Under the belt conveyor that takes finished parts from a lathe hangs a small junction box for the motor's 200 V supply. Its front and two sides exist as one bent sheet; the remaining three faces are wanted.

- The existing piece is 180 long, 160 high and 100 deep, and open at top, rear and bottom. The rear corners of its sides are rounded by 2.
- A flat lid covers the whole front, flush with the outside of the box.
- The box hangs from the flat underside of a steel cross-member, 70 wide, at the middle of its length.
- The supply's socket enters from below. It needs a hole of 16.2, with its centre 105 from the left end and 60 behind the front.
- Coolant drips from the parts above.
- 60 boxes a year.

Coolant comes from above, so the top should have no seam at the rear. I make top, back and floor from one strip of DC01 sheet, 2 thick, laser-cut and bent twice into a U.

Outside it measures 180 long, 164 high and 102 deep. The existing front piece, 160 x 100, then fits exactly inside, and the U's edges cover it above, below and behind. The bends have an inside radius of 2, which suits the rounded corners of the sides. Both flanges end flush with the front, where the lid closes on them.

The bend closes the top only at the rear. At both ends and at the front, coolant that runs off the top would pass plain butt joints, with 200 V behind them. So I have the front piece welded in all round, with the weld ground flush under the lid, and the lid bedded in sealant.

The top is a plain flat face. It lies against the cross-member and is welded to it, so the box needs no bracket. The only hole is the one of 16.2 for the socket. It is in the floor, where drips from above can't run in.

Without an earth terminal, a loose core could make the steel box live. So an M5 stud, 16 long, is welded to the inside of the rear wall, at the wall's middle, for the supply's earth core. It is kept free of paint.

The part in build123d (millimetres):

```python
"""Back of the junction box, with top and floor. The box's left end is at x = 1345, its front at y = -135 and its underside at z = 476."""

import math
from build123d import *

T = 2
CABINET_Z = (1120, 2090)
OUT_Y = -315
OUT_HALF = 135
OUT_Z = (650, 745)
OUT_BOX_X = (1345, 1525)
YOKE_Z = OUT_Z[0] - 10
OUT_BOX_Y, OUT_BOX_Z = (-OUT_HALF, 100 - OUT_HALF), (476, YOKE_Z)
UP = (0, 0, 1)
DOWN = (0, 0, -1)
FRONT = (0, -1, 0)
RIGHT = (1, 0, 0)
CUT = Mode.SUBTRACT
LOW = (Align.CENTER, Align.CENTER, Align.MIN)


def spot(place, *point):
    return tuple((place * Pos(*point)).position)


OUTFEED = Pos(0, OUT_Y, 0)


def outline(points):
    """A face through corners (u, v), or (u, v, radius) where they are rounded."""
    corners, turns = [Vector(*p[:2]) for p in points], []
    for k, (p, given) in enumerate(zip(corners, points)):
        a, b = (corners[k - 1] - p).normalized(), (corners[(k + 1) % len(corners)] - p).normalized()
        r, half = given[2] if len(given) > 2 else 0, math.radians(a.get_angle(b)) / 2
        turns.append((p + a * (r / math.tan(half)), p + (a + b).normalized() * (r / math.sin(half) - r), p + b * (r / math.tan(half))) if r > 0 else (p, None, p))
    edges = []
    for (a, middle, b), (following, _, _) in zip(turns, turns[1:] + turns[:1]):
        if middle is not None:
            edges.append(Edge.make_three_point_arc(a, middle, b))
        if (following - b).length > 1e-6:
            edges.append(Edge.make_line(b, following))
    return Face(Wire(edges))


def beside(line, by, t=0):
    """The line moved to its right. Corners without a radius are bends of sheet t with an inside radius of t."""
    points, out = [Vector(*p[:2]) for p in line], []
    runs = [(b - a).normalized() for a, b in zip(points, points[1:])]
    for k, p in enumerate(points):
        a, b = runs[max(k - 1, 0)], runs[min(k, len(runs) - 1)]
        q = p + Vector(a.Y + b.Y, -a.X - b.X) * (by / (1 + a.dot(b)))
        turn = 0 if k in (0, len(points) - 1) else math.copysign(1, a.cross(b).Z)
        r = line[k][2] if len(line[k]) > 2 else 2 * t if turn < 0 else t
        out.append((q.X, q.Y, max(r + turn * by, 0) if turn and r else 0))
    return out


def strip(line, a, b, t=0):
    """The outline between two parallels of a line."""
    return beside(line, a, t) + beside(line, b, t)[::-1]


def rods(points, direction, d, length, mode=Mode.ADD):
    with Locations(*[Plane(p, z_dir=direction).location for p in points]):
        Cylinder(d / 2, length, align=LOW, mode=mode)


def prism(plane, points, span, mode=Mode.ADD):
    extrude(plane.offset(min(span)) * outline(points), abs(span[1] - span[0]), dir=plane.z_dir, mode=mode)


def side_view(points, x, mode=Mode.ADD):
    prism(Plane.YZ, points, x, mode)


def folded(line, t=T):
    """Section of a sheet that lies to the right of the line."""
    return strip(line, 0, t, t)


DUCT_X = (1340, 1420)
SOCKETS = [((DUCT_X[1], 20, 205), RIGHT), ((1450, -390, 476), DOWN), ((OUT_BOX_X[1], -380, 536), RIGHT), ((760, 1780, CABINET_Z[0]), DOWN), ((860, 1780, CABINET_Z[0]), DOWN), ((0, 1780, CABINET_Z[0]), DOWN)]

(front, rear), (floor, top) = OUT_BOX_Y, OUT_BOX_Z
with BuildPart() as back:
    side_view(folded([(front, top), (rear + T, top), (rear + T, floor), (front, floor)]), OUT_BOX_X)
    rods([spot(OUTFEED.inverse(), *SOCKETS[1][0])], UP, 16.2, T, CUT)
    rods([(sum(OUT_BOX_X) / 2, rear, (floor + top) / 2)], FRONT, 5, 16)  # M5 weld stud for the earth core, kept free of paint

result = back.part
```
